Five android heads a year need a rear shell that closes the skull over the neck's cylinders and a circuit board, and opens for service. From the neck's pivot (y back, z up), a mast offers M3 threads, 6.5 mm deep, in rearward faces at x = 0: y = 38, z = 124 and y = 68, z = 142; the front shell ends at y = 15.8, about 73 mm to either side at z = 110, and a clear dome some 95 mm wide is to be glued on at z = 196. The head leans back 25° over a collar whose top is at z = -16, and the shell carries only the dome and an occasional hand.

The shell continues the head's rounded form from the front shell to the back. It is 2.4 mm thick and starts at y = 16.2, a 0.4 mm seam behind its neighbour. It is cut flat at z = 196, where the dome stands on its rim.

The lower edge at the back is at z = 32. With the head leaning back 25°, that edge still stays about 20 mm above the collar.

Both threads lie on the middle line, so the two fixings are hollow posts one above the other. The lower is about 46 mm long because the mast is far forward there, and the upper is much shorter. Each has a 3 mm floor for an M3 x 8 button screw and a 6.4 mm bore for the key, so the shell comes off backward with two screws and takes the dome with it.

PA12 powder prints the long posts inside the shell without supports. It is painted dark.

The part in CadQuery (millimetres):

```python
"""Skull back."""

import math
import cadquery as cq

SKIN = 2.4  # silicone
CLEAR = {2: 2.4, 2.5: 2.9, 3: 3.4, 4: 4.5, 5: 5.5, 6: 6.6, 8: 9, 10: 11}


def between(rows, z):
    """The row at z, on curves that pass through the given rows and never overshoot them."""
    k = max(0, min(len(rows) - 2, sum(row[0] <= z for row in rows) - 1))
    step = rows[k + 1][0] - rows[k][0]
    t = (z - rows[k][0]) / step

    def slope(j, i):
        rates = [(rows[m + 1][i] - rows[m][i]) / (rows[m + 1][0] - rows[m][0]) for m in (j - 1, j) if 0 <= m < len(rows) - 1]
        p, q = rates[0], rates[-1]
        return 2 * p * q / (p + q) if p * q > 0 else 0

    return [(1 + 2 * t) * (1 - t) ** 2 * rows[k][i] + t * (1 - t) ** 2 * step * slope(k, i) + t * t * (3 - 2 * t) * rows[k + 1][i] + t * t * (t - 1) * step * slope(k + 1, i)
            for i in range(1, len(rows[0]))]


def swell(bumps, x, z):
    """How far bumps (x, z, width, height, rise) lift a surface; those off the middle stand on both sides."""
    return sum(rise * math.exp(-((x - bx) / w) ** 2 - ((z - bz) / h) ** 2) for u, bz, w, h, rise in bumps for bx in {u, -u})


def limits(rows, z, inset):
    """The row at z, drawn in all round."""
    *sides, n = between(rows, z)
    below, above = between(rows, z - 0.5), between(rows, z + 0.5)
    return *[v + way * inset * min(math.hypot(1, b - a), 3) for v, way, a, b in zip(sides, (1, -1, 1, -1), below, above)], n


def section(rows, z, inset, relief, count=20, crowd=0):
    """The outline at z through rows (z, x0, x1, y0, y1, n); n is 2 for an ellipse and 4 for a full section."""
    x0, x1, y0, y1, n = limits(rows, z, inset)
    points = []
    for k in range(count):
        t = 2 * math.pi * k / count
        t += crowd * math.sin(t)
        u, v = math.sin(t), math.cos(t)
        r = (abs(u) ** n + abs(v) ** n) ** (-1 / n)
        x, y = (x0 + x1) / 2 + (x1 - x0) / 2 * r * u, (y0 + y1) / 2 + (y1 - y0) / 2 * r * v
        points.append(cq.Vector(x, relief(x, y, z) if v < 0 else y, z))
    return cq.Wire.assembleEdges([cq.Edge.makeSpline(points, periodic=True, parameters=list(range(count + 1)))])


def round_rows(*rows):
    """Rows that are symmetric about x = 0, from (z, half width, y0, y1, n)."""
    return tuple((z, -half, half, y0, y1, n) for z, half, y0, y1, n in rows)


POST_D, POST_BORE, POST_FLOOR, POST_REACH = 9.5, 6.4, 3, 130

NECK_LEVER = 30
NECK_HIGH = 124
EYE_X, EYE_Y, EYE_Z, EYE_R = 30, -76, 76, 13
HEAD = round_rows(
    (-16, 9, -84, -70, 2), (-13, 19, -90, -52, 2), (-7, 30, -94, -24, 2), (3, 42, -95, 14, 2), (17, 53, -96, 44, 2.1), (35, 62, -97, 60, 2.2), (55, 69, -97, 72, 2.3),
    (76, 74, -97, 81, 2.4), (97, 77, -99, 86, 2.4), (123, 77, -98, 87, 2.3), (150, 73, -92, 84, 2.2), (173, 67, -82, 77, 2.2), (192, 55, -68, 65, 2.1),
    (207, 35, -44, 43, 2), (215, 17, -22, 21, 2), (218, 5, -6, 6, 2),
)
FACE_FORMS = ((27, 78, 19, 12, -6), (30, 95, 24, 7, 1.5), (40, 47, 20, 18, 4), (0, 16, 26, 16, 4), (0, -7, 16, 8, 3))  # eye socket, brow, cheek, muzzle, chin
LID_GAP = 0.5
LID_T = 1
SOCKET_R = EYE_R + LID_GAP + LID_T + 0.3
SKULL_T = 2.4
SKULL_SEAM = 16
CROWN_Z = 196
MAST_TOP = 148
MAST_BACK = 68
SKULL_POSTS = [(0, NECK_LEVER + 8, NECK_HIGH), (0, MAST_BACK, MAST_TOP - 6)]


def face_relief(x, y, z, inset):
    """Moves a point of the head's front out to the broad forms of the face."""
    front = min(1, max(0, (-y - 30) / 40))
    y -= front * swell(FACE_FORMS, x, z)
    y -= front * swell([(0, 47, 6, 11, 9)], x, z)
    lid = EYE_Y - (SOCKET_R + SKIN - inset) + ((abs(x) - EYE_X) ** 2 + (z - EYE_Z) ** 2) / 36
    return y - 1.2 * math.log1p(math.exp(min((y - lid) / 1.2, 40))) * front


def head_body(inset):
    low, high = HEAD[0][0] + 1.3 * inset, HEAD[-1][0] - 1.3 * inset
    steps, count = 36, 40
    heights = [low + (high - low) * ((1 - math.cos(math.pi * (k / steps) ** 1.15)) / 4 + (k / steps) ** 1.5 / 2) for k in range(steps + 1)]
    sections = [section(HEAD, z, inset, lambda x, y, z: face_relief(x, y, z, inset), count, 0.65) for z in heights]
    return cq.Workplane(obj=cq.Solid.makeLoft(sections))


edge = [(SKULL_SEAM + 0.2, 44), (40, 32), (110, 32), (110, CROWN_Z), (SKULL_SEAM + 0.2, CROWN_Z)]
trim = (
    cq.Workplane("YZ")
    .polyline(edge)
    .close()
    .extrude(90, both=True)
    .edges(cq.selectors.NearestToPointSelector((0, 40, 32)))
    .fillet(20)
)

# the room behind the wall, with the posts left standing in it
room = head_body(SKIN + SKULL_T)
for post in SKULL_POSTS:
    room = room.cut(cq.Workplane("ZX", origin=post).circle(POST_D / 2).extrude(POST_REACH))

result = head_body(SKIN).intersect(trim).cut(room)

# M3 button screws: clearance through the post floor, then the bore for the head
for post in SKULL_POSTS:
    place = cq.Workplane("ZX", origin=post)
    result = result.cut(place.workplane(offset=-1).circle(CLEAR[3] / 2).extrude(POST_FLOOR + 1))
    result = result.cut(place.workplane(offset=POST_FLOOR).circle(POST_BORE / 2).extrude(POST_REACH - POST_FLOOR))
```
